A small dosing pump stands on the deck of an aseptic filling machine, with its motor below the pump head. This part holds the pump up and encloses the motor.

Datum: the pump's axis, on the deck.
- A 1 mm gasket lies between part and deck. Three M5 screws rise 10 mm above the deck, on a 104 mm circle at 60°, 180° and 300°.
- A collar rests on top, its shoulder 228 mm above the deck. Its spigot is 94.88 mm in diameter and 6 mm long, and it is welded on all round.
- The motor hangs from the collar: 82 mm across at most, and down to 72 mm above the deck. A cable gland stands 25 mm high below it.
- The motor's peak torque is 8.5 N m.
- Spills and disinfectant run down the outside.
- Twenty are needed a year.

Thick tube already has the right form, so the column is a length of 316 tube, faced at both ends and polished outside. Spills then meet one smooth wall, with no seam along it.

The tube is 114 mm outside with 10 mm walls. The wall is set by the foot, where the M5 threads are cut into its end face: on the 104 mm circle each has 2.5 mm of metal on either side. The threads are 12 mm deep. The 94 mm bore leaves 6 mm all round the motor's flange, and the space below the motor is free for its cable.

At the top the bore is opened to 95 mm for 8 mm. The collar's spigot centres there with 0.12 mm of play. It is 6 mm long, so the shoulder lands before the spigot can touch bottom.

Torque hardly matters: 8.5 N m at 52 mm radius is 163 N, shared by three screws.

CAD program (build123d, mm):

```python
"""Pump column."""

import math
from build123d import *

X, Y, Z = Vector(1, 0, 0), Vector(0, 1, 0), Vector(0, 0, 1)
CUT = Mode.SUBTRACT
UP = (Align.CENTER, Align.CENTER, Align.MIN)
PITCH = {2.5: 0.45, 3: 0.5, 4: 0.7, 5: 0.8, 6: 1, 8: 1.25, 10: 1.5, 16: 2}  # metric coarse threads
LEAD_IN = 0.5


def at(x, y, z, axis=Z, across=None):
    """A place whose own z runs along axis."""
    axis = Vector(axis).normalized()
    return Location(Plane((x, y, z), x_dir=across or (Y if abs(axis.X) > 0.9 else X - axis * axis.X), z_dir=axis))


def circle_of(d, n, z=0, start=0, axis=Z):
    """n places on a bolt circle."""
    turns = [math.radians(start + 360 * k / n) for k in range(n)]
    return [at(d / 2 * math.cos(t), d / 2 * math.sin(t), z, axis) for t in turns]


PUMP_D = 114
PUMP_WALL = 10
PUMP_H = 228
PUMP_GASKET = 1


def rod(d, z0, z1, mode=Mode.ADD):
    """A cylinder from z0 to z1 at each current place."""
    with Locations((0, 0, min(z0, z1))):
        Cylinder(d / 2, abs(z1 - z0), align=UP, mode=mode)


def holes(places, d, depth):
    """Holes that go in at each place, against its z."""
    with Locations(*places):
        rod(d, -depth, 0, CUT)


def taps(places, m, depth, through=False):
    """Tapped holes; a blind one is drilled three pitches deeper than its thread."""
    holes(places, m, depth)
    if not through:
        holes(places, round((m - PITCH[m]) * 20) / 20, depth + 3 * PITCH[m])


def half_section(points, broken=LEAD_IN):
    """A turned outline from (diameter, z) points, with its square outside corners chamfered."""
    corners = [Vector(d / 2, z) for d, z in points]
    way = math.copysign(1, sum(a.cross(b).Z for a, b in zip(corners, corners[1:] + corners[:1])))
    outline = []
    for a, b, c in zip(corners[-1:] + corners[:-1], corners, corners[1:] + corners[:1]):
        come, go = b - a, c - b
        square = abs(come.dot(go)) < 1e-6 and come.cross(go).Z * way > 0
        if broken and square and b.X > 0 and min(come.length, go.length) >= 2.9 * broken:
            outline += [b - come.normalized() * broken, b + go.normalized() * broken]
        else:
            outline.append(b)
    return Face(Wire.make_polygon([(p.X, 0, p.Y) for p in (outline if way > 0 else outline[::-1])]))


def turned(points, broken=LEAD_IN, mode=Mode.ADD):
    """Revolves such an outline about z, at each current place."""
    add(Solid.revolve(half_section(points, broken), 360, Axis.Z), mode=mode)


PUMP_SCREWS = circle_of(PUMP_D - PUMP_WALL, 3, start=60)

bore = PUMP_D - 2 * PUMP_WALL
with BuildPart() as column:
    turned([(bore, PUMP_GASKET), (PUMP_D, PUMP_GASKET), (PUMP_D, PUMP_H), (bore + 1, PUMP_H), (bore + 1, PUMP_H - 8), (bore, PUMP_H - 8)])
    taps([p * at(0, 0, PUMP_GASKET, -Z) for p in PUMP_SCREWS], 5, 12)

result = column.part
```
